- Drive wheel centre for a warehouse robot, two per robot, 1,200 a year.
- Datum: outer face of the bearing spacer (28 mm across) that the hub seats on.
- Axle: 20 mm, ending 13.5 outboard of the datum, with a 6 x 6 x 12 round-ended key standing 2.5 proud.
- A 44 mm washer and an M8 screw in the axle's end clamp the hub.
- Tyre: rubber, cured onto the rim, 114 inside, 145 outside, 39 wide; its middle is 2 outboard of the datum.
- Fixed bearing sleeve: 43 mm across, ends 1.5 inboard of the datum. Its 66 mm flange and screw heads begin 25 inboard.
- Torque: 8.6 N m rated; the tyre slips at 18 N m at the very most.
- Wheel load: about 195 N, up to 420 N in a skid.

To put the tyre almost over its bearings, the hub has to swallow the fixed sleeve. So it is a deep dish: a 14 mm web at the axle and a rim 114 across and 40 wide that reaches 18 mm back over the sleeve. The recess is 98 to 104 mm wide, well clear of the 43 mm sleeve, and the rim's back edge stays 7 mm from the screw heads.

I turn it from 6061-T6 bar. Rim, front and bore come from one chucking, so the tyre runs true to the axle.

The web ends 0.5 mm beyond the axle, so the washer clamps the hub and not the axle. The 6 mm keyway is broached right through. At 18 N m the key pushes with 1.8 kN on 2.5 x 6 mm of flat side: 120 MPa, about half of the alloy's yield. The rim is at least 5 mm thick, stiff enough to hold its shape while the rubber is pressed on.

The model, in build123d:

```python
"""Wheel hub. z runs outboard along the axle from the robot's middle; the brief's datum, the spacer's outer face, is z = 236."""

from build123d import *

LEAD_IN = 0.5
WHEEL_W = 40
WHEEL_FACE = 258
RIM_D = 114
WEB_FROM, WEB_TO, HUB_BORE = 236, 250, 20
AXLE_KEY = (6, 6, 12)


def section(points):
    """A turned piece's half section, as (radius, z)."""
    with BuildSketch(Plane.XZ) as half:
        Polygon(*points, align=None)
    return half.sketch


WHEEL_BACK, RIM_R, RIM_LIP = WHEEL_FACE - WHEEL_W, RIM_D / 2, RIM_D / 2 - 6
HUB = [(HUB_BORE / 2 + LEAD_IN, WEB_FROM), (RIM_LIP - 2, WEB_FROM), (RIM_LIP + 1, WHEEL_BACK), (RIM_R - LEAD_IN, WHEEL_BACK), (RIM_R, WHEEL_BACK + LEAD_IN),
       (RIM_R, WHEEL_FACE - LEAD_IN), (RIM_R - LEAD_IN, WHEEL_FACE), (RIM_LIP, WHEEL_FACE), (RIM_LIP - 4, WEB_TO + 2.5), (RIM_LIP - 14, WEB_TO + 2.5), (RIM_LIP - 17, WEB_TO),
       (HUB_BORE / 2 + LEAD_IN, WEB_TO), (HUB_BORE / 2, WEB_TO - LEAD_IN), (HUB_BORE / 2, WEB_FROM + LEAD_IN)]
HUB_KEYWAY = HUB_BORE / 2 + 2.8

with BuildPart() as hub:
    revolve(section(HUB), axis=Axis.Z)
    with Locations((0, 0, WEB_FROM)):
        Box(HUB_KEYWAY, AXLE_KEY[0], WEB_TO - WEB_FROM, align=(Align.MIN, Align.CENTER, Align.MIN), mode=Mode.SUBTRACT)

result = hub.part
```
